A tool harness needs a carrier on its hip belt for a small spanner (handle up to 30 mm wide and 8 mm thick) or a hank of cutting line, used with gloves, left in sun and rain, and staying on under a 100 N pull; 8,000 are needed a year. It mounts on a clip whose tongue, 28 mm wide and 3 mm thick, stands behind a band of 50 mm webbing sewn to the belt, the webbing's outer face lying 4.5 mm from the belt. Measured from the webbing's upper edge and the clip's middle line, the tongue has an eye 16.2 mm wide from 7.9 to 15.3 mm up, with a 1.5 mm deep rebate behind it that starts at 3.8 mm, and the clip's toe offers a face 8 mm out from the belt with pilot holes for 2.9 mm tapping screws 66 mm down and 6 mm to each side.

The part lives in the sun, so I mould it in ASA, in yellow so that it is found in grass. It must not leave the belt under 100 N, so holder and clip close round the webbing. A claw on the head goes through the eye, slides down and laps 4 mm behind the tongue. Two screws in the toe then stop it from lifting. The head's square underside rests on the webbing's upper edge and takes the weight.

The body is about 43 mm wide and 106 mm high. Two lips, 2 mm thick, stand in front of a room about 37 mm wide, which takes the 30 mm handle. The rim above slopes back, so a spanner drops in from above, leaning forward. Line is worked in through a wavy slot, 8 mm wide on the level but only 5 mm square to its slanting runs; its bends keep the hank from falling straight out. Ribs on both flanks give gloves a hold. The room behind the lips is open toward the belt, so the mould's core forms it without a slide.

The part in build123d (millimetres):

```python
"""Holder: x along the belt from the clip's middle line, y up, z outward from the belt. The webbing's upper edge lies at y = 23."""

import math
from build123d import *

KEEPER_STRAP = 50
DRAFT, SHUT_OFF = 1, 4  # of walls, and of faces on which the halves of a mould meet
WALL = 2
ROOT, POCKET_CORNER = 1, 1.5  # radii round a pocket's floor, and of its upright corners
RIVET_HOLE = 4.2
CLIP_HALF = 14
CLIP_THICK = 3
KEEPER_AT = -2
HOLDER_SEAT, HOLDER_FLOOR, HOLDER_FACE, HOLDER_WALL = 8, 10, 29, 2.6
HOLDER_HALF, HOLDER_FOOT, HOLDER_TOP = 21, -52, 37
HOLDER_OUTLINE = [(-13, HOLDER_FOOT, 7), (13, HOLDER_FOOT, 7), (HOLDER_HALF, -43, 11), (HOLDER_HALF, HOLDER_TOP, 16), (-HOLDER_HALF, HOLDER_TOP, 16), (-HOLDER_HALF, -43, 11)]
HOLDER_SCREWS = [(-6, -43), (6, -43)]  # in the clip's toe
HOLDER_TONGUE, HOLDER_SLOPE, HOLDER_BROW = 44, 22, 14  # the head's top; the rim slopes back from this height to this depth
NOSE_HALF, NOSE_TIP, NOSE_BACK, NOSE_WAIST, NOSE_FACE = 9, -62, 17, 21, 27  # a rounded lobe under the rim, hollow from behind
HOLDER_STEP, HOLDER_CORNER, HOLDER_BAND, HOLDER_BLEND = KEEPER_AT + KEEPER_STRAP / 2, 6, 4, 1.8  # the head's square face hangs on the webbing's upper edge
CLAW_AT, CLAW_HALF, CLAW_POST, CLAW_LIP, CLAW_THICK, CLAW_PLAY = 31, 8, 3, 4, 1.4, 0.2
LIPS_FOOT, LIPS_TOP, LIPS_LEVEL = -35, 14, 28
WAVE_WIDTH, WAVE_SWING, WAVE_PITCH, WAVE_RADIUS, WAVE_COUNT = 8, 6, 9.5, 4.5, 4
GRIP_RIBS, GRIP_FIRST, GRIP_PITCH = 19, -35, 3
TAPPING_HOLE = 3.2


def rim(corners, inset=0, half=False):
    """The lines and arcs round corners (x, y, radius), drawn in by inset. half: the last side is a middle line."""
    points = [Vector(*corner[:2]) for corner in corners]
    way = math.copysign(1, sum(a.cross(b).Z for a, b in zip(points, points[1:] + points[:1])))
    sides = [(b - a).normalized() for a, b in zip(points, points[1:] + points[:1])]
    inward = [Vector(-side.Y, side.X) * way for side in sides]
    turns = []
    for k, (point, corner) in enumerate(zip(points, corners)):
        turn = math.atan2(sides[k - 1].cross(sides[k]).Z, sides[k - 1].dot(sides[k]))
        if half and k in (0, len(points) - 1):
            point += inward[k - 1 if k else 0] * inset
        else:
            point += (inward[k - 1] + inward[k]) * (inset / (1 + math.cos(turn)))
        radius = max(corner[2] - inset * way * math.copysign(1, turn), 0) if len(corner) > 2 else 0
        reach = radius * math.tan(abs(turn) / 2)
        turns.append((point - sides[k - 1] * reach, point + sides[k] * reach))
    edges = []
    for k, (start, end) in enumerate(turns):
        if (end - start).length > 1e-6:
            edges.append(Edge.make_tangent_arc(start, sides[k - 1], end))
        edges.append(Edge.make_line(end, turns[(k + 1) % len(turns)][0]))
    return edges


def pattern(corners, inset=0, half=False, holes=(), hole=RIVET_HOLE):
    """A flat face inside corners, with round holes."""
    face = Face(Wire(rim(corners, inset, half)), [Pos(*at) * Wire.make_circle(hole / 2) for at in holes])
    return face if face.normal_at().Z > 0 else -face


def field(x0, x1, y0, y1, radius=1):
    """A rectangle with round corners."""
    return pattern([(x0, y0, radius), (x1, y0, radius), (x1, y1, radius), (x0, y1, radius)])


def pair(x0, x1, y0, y1, radius=1):
    """A field, and its mirror image across x = 0."""
    return [field(x0, x1, y0, y1, radius), field(-x1, -x0, y0, y1, radius)]


def level(z, faces):
    """Faces, lifted to a height."""
    return [Pos(0, 0, z) * face for face in (faces if isinstance(faces, list) else [faces])]


def discs(points, d):
    return [Pos(*point) * Face(Wire.make_circle(d / 2)) for point in points]


def cored(faces, depth):
    """Drafted pockets that start at faces and reach along z by depth, each with a radius round its floor."""
    rooms = [Solid.extrude_taper(face if depth > 0 else -face, (0, 0, depth), DRAFT) for face in faces]
    return [room.fillet(ROOT, room.edges().group_by(Axis.Z)[-1 if depth > 0 else 0]) for room in rooms]


def leaning(bounds, z0, z1, leans):
    """A block on the rectangle x0, x1, y0, y1 at z0, whose four sides lean in by their angles up to z1."""
    top = [edge + side * (z1 - z0) * math.tan(math.radians(lean)) for edge, side, lean in zip(bounds, (1, -1, 1, -1), leans)]
    return Solid.make_loft([Pos(0, 0, z) * field(*plan, 0).outer_wire() for z, plan in ((z0, bounds), (z1, top))], ruled=True)


def rim_edges(body, way, facing=0.95):
    """The edges round a body's front (1) or back (-1)."""
    edges = [edge for face in body.faces() if face.normal_at().Z * way > facing for edge in face.edges()]
    return [edge for edge in edges if edges.count(edge) == 1]


def both_sides(corners):
    return corners + [(-x, *rest) for x, *rest in corners[::-1]]


def claw_window():
    """The room over the claw's lip, open through the holder's floor."""
    return leaning((-CLAW_HALF - 0.1, CLAW_HALF + 0.1, CLAW_AT - CLAW_LIP - 0.1, CLAW_AT), CLAW_THICK, HOLDER_FLOOR, (-SHUT_OFF, -SHUT_OFF, -SHUT_OFF, -DRAFT))


def holder_channel():
    """The room behind the lips, open toward the belt and, at its slanted upper end, into the mouth."""
    half = HOLDER_HALF - HOLDER_WALL + 0.4
    with BuildPart() as room:
        add(leaning((-half, half, LIPS_FOOT + WALL, LIPS_TOP + 3), HOLDER_SEAT, LIPS_LEVEL - WALL, (DRAFT, DRAFT, DRAFT, 2 * SHUT_OFF)))
        open_ends = room.faces().sort_by(Axis.Z)[0].edges() + room.faces().sort_by(Axis.Y)[-1].edges()
        fillet(room.edges() - open_ends, POCKET_CORNER)
    return room.part


def holder_relief():
    """The room behind the holder's nose."""
    return leaning((-NOSE_HALF - 1.2, NOSE_HALF + 1.2, NOSE_TIP - 3, HOLDER_FOOT + 0.6), HOLDER_SEAT, NOSE_WAIST, (SHUT_OFF, SHUT_OFF, SHUT_OFF, DRAFT))


def wavy_slot():
    """It is open into the mouth, and has a round lower end."""
    first = LIPS_TOP + WAVE_PITCH / 2 - 1
    middle = [(WAVE_SWING * (-1) ** k, first - k * WAVE_PITCH) for k in range(WAVE_COUNT + 1)]
    foot = middle[-1][1] - WAVE_PITCH / 2
    shore = lambda x: [(middle[0][0] + x, first), *[(u + x, y, WAVE_RADIUS) for u, y in middle[1:]], (x, foot, WAVE_RADIUS / 4), (x, foot - WAVE_WIDTH / 2 - 1, WAVE_WIDTH / 2 - 0.5)]
    return pattern(shore(-WAVE_WIDTH / 2) + shore(WAVE_WIDTH / 2)[::-1])


back, side = CLIP_THICK + CLAW_PLAY / 2, HOLDER_HALF
head = both_sides([(CLIP_HALF, HOLDER_STEP, 3), (CLIP_HALF, HOLDER_TONGUE - HOLDER_CORNER, 3), (CLIP_HALF - HOLDER_CORNER, HOLDER_TONGUE, 3)])
inside = lambda y0, y1: (pattern(HOLDER_OUTLINE, HOLDER_WALL) & field(-side, side, y0, y1, 0)).face()
with BuildPart() as nose:
    plan = level(NOSE_WAIST, field(-NOSE_HALF, NOSE_HALF, NOSE_TIP, HOLDER_FOOT + 10, 7))
    extrude(plan, NOSE_FACE - NOSE_WAIST, taper=DRAFT)
    fillet(nose.edges().group_by(Axis.Z)[-1], 5)
    extrude(plan, NOSE_BACK - NOSE_WAIST, taper=DRAFT)
    fillet(nose.edges().group_by(Axis.Z)[0], 3)
with BuildPart() as holder:
    # A round-shouldered body with a sloping top, its edges rounded in front and behind
    extrude(level(HOLDER_FLOOR, pattern(HOLDER_OUTLINE)), HOLDER_FACE - HOLDER_FLOOR, taper=DRAFT)
    with BuildSketch(Plane.YZ):
        add(pattern([(0, HOLDER_FACE + 1), (0, HOLDER_FACE), (HOLDER_SLOPE, HOLDER_FACE, 12), (HOLDER_TOP + 1, HOLDER_BROW), (HOLDER_TOP + 1, HOLDER_FACE + 1)]))
    extrude(amount=side, both=True, mode=Mode.SUBTRACT)
    fillet(rim_edges(holder.part, 1, 0.5), HOLDER_BLEND)
    extrude(level(HOLDER_FLOOR, pattern(HOLDER_OUTLINE)), HOLDER_SEAT - HOLDER_FLOOR, taper=DRAFT)
    fillet(holder.edges().group_by(Axis.Z)[0], HOLDER_BLEND - 0.3)
    add(holder_relief(), mode=Mode.SUBTRACT)
    add(nose.part)
    add(cored(level(NOSE_BACK, field(3.5 - NOSE_HALF, NOSE_HALF - 3.5, NOSE_TIP + 3.5, HOLDER_FOOT - 0.5, 2.9)), NOSE_FACE - WALL - 0.5 - NOSE_BACK), mode=Mode.SUBTRACT)
    # Grip ribs, which rise from a plain band
    ribs = [face for k in range(GRIP_RIBS) for y in [GRIP_FIRST + k * GRIP_PITCH] for face in pair(side - 1, side + 0.3, y - 0.8, y + 0.8, 0.5)]
    extrude(level(HOLDER_FLOOR, pair(side - 1, side + 0.5, GRIP_FIRST - 2, GRIP_FIRST + GRIP_RIBS * GRIP_PITCH - 1, 0.7)), HOLDER_BAND, taper=DRAFT)
    extrude(level(HOLDER_FLOOR + HOLDER_BAND, ribs), HOLDER_FACE - 4 - HOLDER_FLOOR - HOLDER_BAND, taper=0.6)
    # The head, which reaches back to the clip's tongue, and its claw
    extrude(level(HOLDER_FLOOR, pattern(head)), back - HOLDER_FLOOR, taper=DRAFT)
    extrude(level(back, field(-CLAW_HALF, CLAW_HALF, CLAW_AT - CLAW_LIP, CLAW_AT + CLAW_POST, 0.5)), -back, taper=DRAFT)
    add(claw_window(), mode=Mode.SUBTRACT)
    extrude(level(back, pair(CLAW_HALF + WALL, CLIP_HALF - WALL, HOLDER_STEP + WALL, CLAW_AT + CLAW_POST, 0.6)), HOLDER_SEAT - back, taper=DRAFT, mode=Mode.SUBTRACT)
    crown = pattern(head, WALL) & field(-side, side, CLAW_AT + CLAW_POST + WALL, HOLDER_TONGUE, 0)
    extrude(level(back, crown.face()), HOLDER_SEAT - back, taper=DRAFT, mode=Mode.SUBTRACT)
    # The face: lips just under the rim, a mouth above them, and a pocket for the screws below
    extrude(level(LIPS_LEVEL, pattern(HOLDER_OUTLINE, HOLDER_WALL - 0.1)), HOLDER_FACE - LIPS_LEVEL, mode=Mode.SUBTRACT)
    well = inside(HOLDER_FOOT, LIPS_FOOT)
    well = well.fillet_2d(POCKET_CORNER, well.vertices().group_by(Axis.Y)[-1])
    add(cored(level(LIPS_LEVEL, [inside(LIPS_TOP, HOLDER_TOP), well]), HOLDER_FLOOR - LIPS_LEVEL), mode=Mode.SUBTRACT)
    add(holder_channel(), mode=Mode.SUBTRACT)
    extrude(level(LIPS_LEVEL, wavy_slot()), -WALL, mode=Mode.SUBTRACT)
    extrude(level(HOLDER_SEAT, discs(HOLDER_SCREWS, TAPPING_HOLE)), WALL, mode=Mode.SUBTRACT)

result = holder.part
```
